A tap-off box that plugs onto trunking needs a second seat on the casing, far from its contacts, which also hides the head of a cover screw while the unit is plugged. Take the M4 screw's axis on the box's flat deck as datum: the casing's face lies 4.5 mm above the deck, the screw's head is 7 mm across and 2.6 mm high, and the 2 mm thick deck has a slot from x = −23 to −1 and y = −74 to −65.5 mm for holding the far end, while the deck leaves room from x = −43 to 9.4 and y = −80.5 to 8.5. It works indoors at up to 40 °C, carries the screw's clamp and up to 100 N of push when the unit is plugged on, and 20,000 are needed a year.

With one screw at one end, the other end needs a hold that costs no second screw. Two hooks go through the deck's slot and slide 2.2 mm under its edge; the screw then locks them there.

The piece is moulded in PA6-GF30 V0, stiff enough for a 2 mm skin over a hollow 1.7 mm deep. The hooks are ribs 1.4 mm thick, set near the two ends of the slot so that they also stop the cover from twisting. Their mouths face sideways, and so the mould needs one slide.

Only a bead along the outer long edge, 1.4 mm wide and 0.8 mm high, touches the casing. That puts the seat as far out as the deck allows. Round the screw the cover is solid down to the deck, so the clamp passes straight through. The head lies in a 7.8 mm bore and ends 0.2 mm short of the casing.

The model, in OpenSCAD:

```openscad
// Rear cover. The brief's datum, the screw's axis on the deck, lies here at [52, 36, 9]; z points to the casing.

$fn = 96;

FACE_Z = 13.5;
WALL = 2;
RIB = 1.4;
PLAY = 0.3;
END_PLAY = 0.2;
DRAFT = 1;  // degrees: walls
FINE = 0.6;  // degrees: ribs
INSIDE_R = 0.6;
DECK_Z = 9;
HOOK_SLOT_X = [29, 51];  // for the hooks of the rear cover
HOOK_SLOT_Y = [-38, -29.5];
COVER_SCREW = [52, 36];
HEAD_BORE = 7.8;
CLEAR_D = 4.5;
PILLAR_D = 11.5;
BEAD_H = 0.8;
PLATE_Z = FACE_Z - BEAD_H;
UNDER_Z = PLATE_Z - WALL;
REAR_X = [23.5, 61];
REAR_Y = 43.5;
HOOK_REACH = 2.5;
HOOK_Z = DECK_Z - WALL - END_PLAY;
eps = 0.01;

// A drafted block that narrows from the level start to the level end.
module block(x0, x1, y0, y1, start, end, draft = DRAFT) {
    w = x1 - x0;
    d = y1 - y0;
    h = abs(end - start);
    inset = 2 * h * tan(draft);
    translate([(x0 + x1) / 2, (y0 + y1) / 2, start])
        mirror([0, 0, end < start ? 1 : 0])
            linear_extrude(height = h, scale = [(w - inset) / w, (d - inset) / d])
                square([w, d], center = true);
}

// Section of the hollow under the plate, with rounded upper corners.
module hollow_section(a, b) {
    hull() {
        translate([a, DECK_Z - eps])
            square([b - a, eps]);
        for (u = [a + INSIDE_R, b - INSIDE_R])
            translate([u, UNDER_Z - INSIDE_R])
                circle(r = INSIDE_R);
    }
}

// A rectangular hollow, filleted along the edges of its ceiling.
module hollow(x0, x1, y0, y1) {
    intersection() {
        translate([0, y1 + eps, 0])
            rotate([90, 0, 0])
                linear_extrude(height = y1 - y0 + 2 * eps)
                    hollow_section(x0, x1);
        translate([x0 - eps, 0, 0])
            rotate([90, 0, 90])
                linear_extrude(height = x1 - x0 + 2 * eps)
                    hollow_section(y0, y1);
    }
}

module shell() {
    x0 = REAR_X[0];
    x1 = REAR_X[1];
    difference() {
        // Its bead is the unit's far seat on the casing
        block(x0, x1, -REAR_Y, REAR_Y, DECK_Z, FACE_Z);
        translate([x0 - eps, -REAR_Y - eps, PLATE_Z])
            cube([x1 - RIB - x0 + eps, 2 * (REAR_Y + eps), BEAD_H + eps]);

        // The hollow leaves a pillar around the screw
        hollow(x0 + WALL, x1 - WALL, WALL - REAR_Y, COVER_SCREW[1] - PILLAR_D / 2);
        hollow(x0 + WALL, COVER_SCREW[0] - PILLAR_D / 2, WALL - REAR_Y, REAR_Y - WALL);

        translate([COVER_SCREW[0], COVER_SCREW[1], UNDER_Z])
            cylinder(d = HEAD_BORE, h = WALL + eps);
        translate([COVER_SCREW[0], COVER_SCREW[1], DECK_Z - eps])
            cylinder(d = CLEAR_D, h = UNDER_Z - DECK_Z + 2 * eps);
    }
}

module hook(x) {
    edge = HOOK_SLOT_Y[0] + PLAY;
    block(x, x + RIB, 1 - REAR_Y, edge + 5, UNDER_Z + eps, DECK_Z, FINE);
    difference() {
        block(x, x + RIB, edge - HOOK_REACH, edge + 5, UNDER_Z + eps, HOOK_Z - WALL, FINE);
        translate([x - eps, edge - HOOK_REACH - eps, HOOK_Z])
            cube([RIB + 2 * eps, HOOK_REACH + eps, DECK_Z - HOOK_Z]);
    }
}

union() {
    shell();
    // Two hooks slide under the edge of a slot in the deck
    for (x = [HOOK_SLOT_X[0] + PLAY, HOOK_SLOT_X[1] - PLAY - RIB])
        hook(x);
}
```
